Under a rolling toy, a small turret carries the two driven wheels and swivels freely when the toy hits a wall. This is its upper piece; a cover closes it from below at axle height.

Datum: the axle's centre, on the swivel axis.
- Floor opening round the turret: 51 mm.
- Wheels: 26 across, 6 wide, at x ±15, corners chamfered 0.8.
- Axle: 2 mm steel. It can be supported between 8.45 and 10.7 from the middle on either side.
- Gearbox collar above: bore about 8.2, z 18 to 23. A steel washer, 16 by 8.4, lies at z 16.4 to 18.
- A 2 mm drive shaft comes down the swivel axis. Its collar's top is at z 8.3, and a clip sits at z 22.8.
- The cover is held by 2.6 mm screws at y ±16.
- Load: 75 N upward from the axle when the toy is pressed down.

Make 100,000 a year; greased bearings are allowed.

The wheels set the diameter. Their corners sweep 21.7 mm, so a 1.6 mm wall inside a 24 mm radius clears them, and the 48 mm body keeps 1.5 mm to the floor's opening.

PA6 serves as shell and bearing at once: it is tough, and it runs on greased steel. Injection moulding forms everything in one piece with the draw along the swivel axis.

An 8 mm neck rises to z 22.6 and turns in the gearbox's collar. Its 2.2 mm bore guides the drive shaft from z 8.5 up, just above the shaft's collar. The flat top bears on the washer at 75 / 146 mm² = 0.5 MPa.

Two ribs, 1.6 mm thick at x ±9.5, hold the upper half of the axle's bore. With both wheels loaded alike, each takes about 37 N on 3.2 mm², or 12 MPa, for the short time of a press. Bosses of 5.5 mm at y ±16 reach 1.2 mm below the parting to centre the cover.

CAD program (build123d, mm):

```python
"""Turret body. z = 0 is the drive axle."""

import math
from build123d import *

THIN = 1.6
DRAFT = 1.0  # degrees on walls, half of it on ribs and bosses
BOSS_D = 5.5
PILOT_D = 2.08
SOCKET = 1.2
TURRET_D = 48
TURRET_TOP = 29.4
WHEEL_D = 26
TURRET_SCREW_Y = 16
BEARING_X = 9.5
AXLE_Z = WHEEL_D / 2
RUN_D = 2.2
TURRET_NECK_D = 8
COLLAR_TOP = 36
CLUTCH_Z = COLLAR_TOP + 0.2
GEAR_W = 3
CLUTCH_SPRING = dict(wire=0.7, outer=4.4, active_coils=7, free_length=10.9, fitted_length=8)  # 6.9 N/mm, 20 N
SPRING_Z = CLUTCH_Z + 2 * GEAR_W
WASHER_Z, WASHER_T = SPRING_Z + CLUTCH_SPRING["fitted_length"], 0.3
CLIP_T = 0.4
CLIP_ZS = CLUTCH_Z - CLIP_T, WASHER_Z + WASHER_T  # one under the clutch disc and one over the spring
PINION_Z = 17
PINION_W = 3.5
SHAFT_COLLAR_T = 0.8
TURRET_BOSS_Z = PINION_Z + PINION_W + SHAFT_COLLAR_T + 0.2
LEAN = math.tan(math.radians(DRAFT))
CUT = Mode.SUBTRACT
UP = Vector(0, 0, 1)


def post(at, way, d, length, lean=LEAN / 2):
    """A round post of diameter d at its tip, growing with its draft along way."""
    plane = Plane(at, z_dir=way)
    return Solid.make_cone(d / 2, d / 2 + length * lean, length, plane) if lean else Solid.make_cylinder(d / 2, length, plane)


def pilot(at, way, length, d=PILOT_D):
    """The drafted hole in which a screw forms its thread."""
    return post(Vector(at) + Vector(way) * length, -Vector(way), d - length * LEAN, length)


def block(xs, ys, tip, root, lean=LEAN / 2, plane=Plane.XY):
    """A rib or pocket, xs by ys at its tip, growing with its draft toward its root."""
    frame = lambda g, z: Wire.make_polygon([plane.from_local_coords((x, y, z)) for x, y in ((min(xs) - g, min(ys) - g), (max(xs) + g, min(ys) - g), (max(xs) + g, max(ys) + g), (min(xs) - g, max(ys) + g))])
    return Solid.make_loft([frame(0, tip), frame(lean * abs(root - tip), root)], ruled=True)


def span(middle, size):
    return middle - size / 2, middle + size / 2


def bearing_ribs(root):
    return [block(span(x, THIN), (-4.5, 4.5), 0, root) for x in (BEARING_X, -BEARING_X)]


def axle_bore():
    return post((-BEARING_X - 2, 0, 0), (1, 0, 0), RUN_D, 2 * BEARING_X + 4, 0)


r, top, neck, foot = TURRET_D / 2, TURRET_TOP - AXLE_Z, CLIP_ZS[0] - 0.2 - AXLE_Z, TURRET_BOSS_Z - AXLE_Z
with BuildPart() as body:
    with BuildSketch(Plane.YZ):
        Polygon((r - THIN, 0), (r, 0), (r - 0.3, top - 1), (r - 1.3, top), (TURRET_NECK_D / 2, top), (TURRET_NECK_D / 2 - 0.06, neck - 0.4), (TURRET_NECK_D / 2 - 0.46, neck), (RUN_D / 2 + 0.13, neck),
                (RUN_D / 2, foot + 0.25), (RUN_D / 2 + 0.25, foot), (2.35, foot), (2.45, top - THIN), (r - THIN - 0.8, top - THIN), (r - THIN - 0.27, top - THIN - 0.5), align=None)
    revolve(axis=Axis.Z)
    add(bearing_ribs(top - 1))
    add(axle_bore(), mode=CUT)
    for y in (TURRET_SCREW_Y, -TURRET_SCREW_Y):
        add(post((0, y, -SOCKET), UP, BOSS_D, top))
        add(pilot((0, y, -SOCKET), UP, top - THIN + SOCKET), mode=CUT)

result = body.part
```
